- Closes the front bearing housing of a coil winder's spindle. It keeps grease in and workshop dust out, and carries no bearing load.
- Distances count forward from the housing's front face.
- Housing: 200 mm across, bore 139.955 mm, six M10 threads 20 mm deep on a 174 mm circle.
- Bearing: its inner ring ends 7.75 mm behind the face, its outer ring 15 mm behind.
- Spindle: a ground track of 100 mm runs from 6.75 mm behind the face to 12 mm in front. It turns at up to 80 r/min, both ways.
- Shaft seal: 100 x 125 x 12 mm.
- Drive flange: its hub, 130 mm across, starts at 13 mm; its 250 mm disc starts at 72 mm.
- The bearing is regreased through an M6 nipple with everything in place.
- 40 a year.

The cap has to hold a seal true to the spindle and let grease past it.
- It is turned from C45 and blackened. Spigot and seal seat are both round the spindle's axis, so a lathe cuts them true to each other.
- The spigot centres the seal. The housing's bore grips the bearing, so it is 0.045 mm under the bearing's 140 mm: a spigot of 139.96 mm would be 0.005 mm too large to slip in. This one is turned to 139.90 mm, with a tolerance of 0 to -0.04 mm. It goes in by hand, with 0.055 to 0.095 mm of play, and the seal sits at most 0.05 mm off the axis, which its lip follows.
- The spigot is 5 mm long, which leaves 2.75 mm to the bearing's inner ring.
- The seal sits in a 125 x 12 mm seat against a 5 mm lip, fully on the ground track.
- In front of it a 133 mm recess takes in the flange's hub for 7 mm. The gap of 1.5 mm all round shields the seal from dirt.
- The cap is 20 mm thick: 10 mm under the screw heads, and 10 mm to sink them flush.
- Grease enters at the rim, between two screws, and leaves through the spigot's end face, behind the seal.

The part in OpenSCAD (millimetres):

```openscad
// Front cap.

$fn = 96;
eps = 0.01;

RUN = 0.10;  // off the bearing's outside diameter, for the spigot; the housing's bore is 0.045 under it
FRONT_BEARING = [80, 140, 35.25, 33, 28];  // ISO 355, 32216: bore, outside, width, cone, cup
FRONT_CAP_D = 200;
FRONT_CAP_T = 20;
FRONT_CAP_CIRCLE = 174;
SPINDLE_CAP_SCREWS = 6;
CAP_SPIGOT = 5;
CAP_GRIP = 10;
NIPPLE_AT = [7, 30];  // height, angle
NIPPLE_SEAT_D = 10;
NIPPLE_SUNK = 1;
NIPPLE_THREAD_L = 8;
GREASE_WAY_D = 3;
GREASE_PORT_D = 3.5;
GREASE_PORT_IN = 3.5;
GREASE_PORT_L = CAP_SPIGOT + NIPPLE_AT[0] + 2;
FRONT_SEAL = [100, 125, 12];  // bore, outside, width
FLANGE_HUB_D = 130;

M6_PITCH = 1;
M10_CLEARANCE = 11;
M10_HEAD = 16;  // ISO 4762

EDGE = 1;      // chamfer on the ends and the seal's lead-in
CORNER = 0.5;  // chamfer on the shoulder

port_r = FRONT_BEARING[1] / 2 - GREASE_PORT_IN;


// A hole that goes down from the origin.
module drill(d, depth) {
    translate([0, 0, -depth])
        cylinder(d = d, h = depth + eps);
}

// A blind thread, its core hole two pitches deeper.
module tap_blind(m, pitch, depth) {
    drill(m, depth);
    drill(m - pitch, depth + 2 * pitch);
}

module counterbore(sunk, depth) {
    drill(M10_CLEARANCE, depth + eps);
    drill(M10_HEAD + 2, sunk);
}

// Spot face and M6 thread for a nipple, and the passage behind it.
module grease_way(depth) {
    drill(NIPPLE_SEAT_D, NIPPLE_SUNK);
    tap_blind(6, M6_PITCH, NIPPLE_SUNK + NIPPLE_THREAD_L);
    drill(GREASE_WAY_D, depth);
}

// The turned ring by its (radius, z) corners; its spigot lies under z = 0.
module turned_cap() {
    bore = FRONT_SEAL[0] / 2 + 3;
    spigot = (FRONT_BEARING[1] - RUN) / 2;
    rim = FRONT_CAP_D / 2;
    seal = FRONT_SEAL[1] / 2;
    hub = (FLANGE_HUB_D + 3) / 2;

    rotate_extrude($fn = 360)
        polygon([
            [bore, -CAP_SPIGOT],
            [spigot - EDGE, -CAP_SPIGOT],
            [spigot, -CAP_SPIGOT + EDGE],
            [spigot, 0],
            [rim - CORNER, 0],
            [rim, CORNER],
            [rim, FRONT_CAP_T - EDGE],
            [rim - EDGE, FRONT_CAP_T],
            [hub, FRONT_CAP_T],
            [hub, FRONT_SEAL[2]],
            [seal + EDGE, FRONT_SEAL[2]],
            [seal, FRONT_SEAL[2] - EDGE],
            [seal, 0],
            [bore, 0]
        ]);
}

// Grease goes in at the rim and out behind the seal.
difference() {
    turned_cap();

    for (k = [0 : SPINDLE_CAP_SCREWS - 1])
        rotate([0, 0, k * 360 / SPINDLE_CAP_SCREWS])
            translate([FRONT_CAP_CIRCLE / 2, 0, FRONT_CAP_T])
                counterbore(FRONT_CAP_T - CAP_GRIP, FRONT_CAP_T);

    rotate([0, 0, NIPPLE_AT[1]]) {
        translate([FRONT_CAP_D / 2, 0, NIPPLE_AT[0]])
            rotate([0, 90, 0])
                grease_way(FRONT_CAP_D / 2 - port_r);

        translate([port_r, 0, -CAP_SPIGOT])
            rotate([180, 0, 0])
                drill(GREASE_PORT_D, GREASE_PORT_L);
    }
}
```
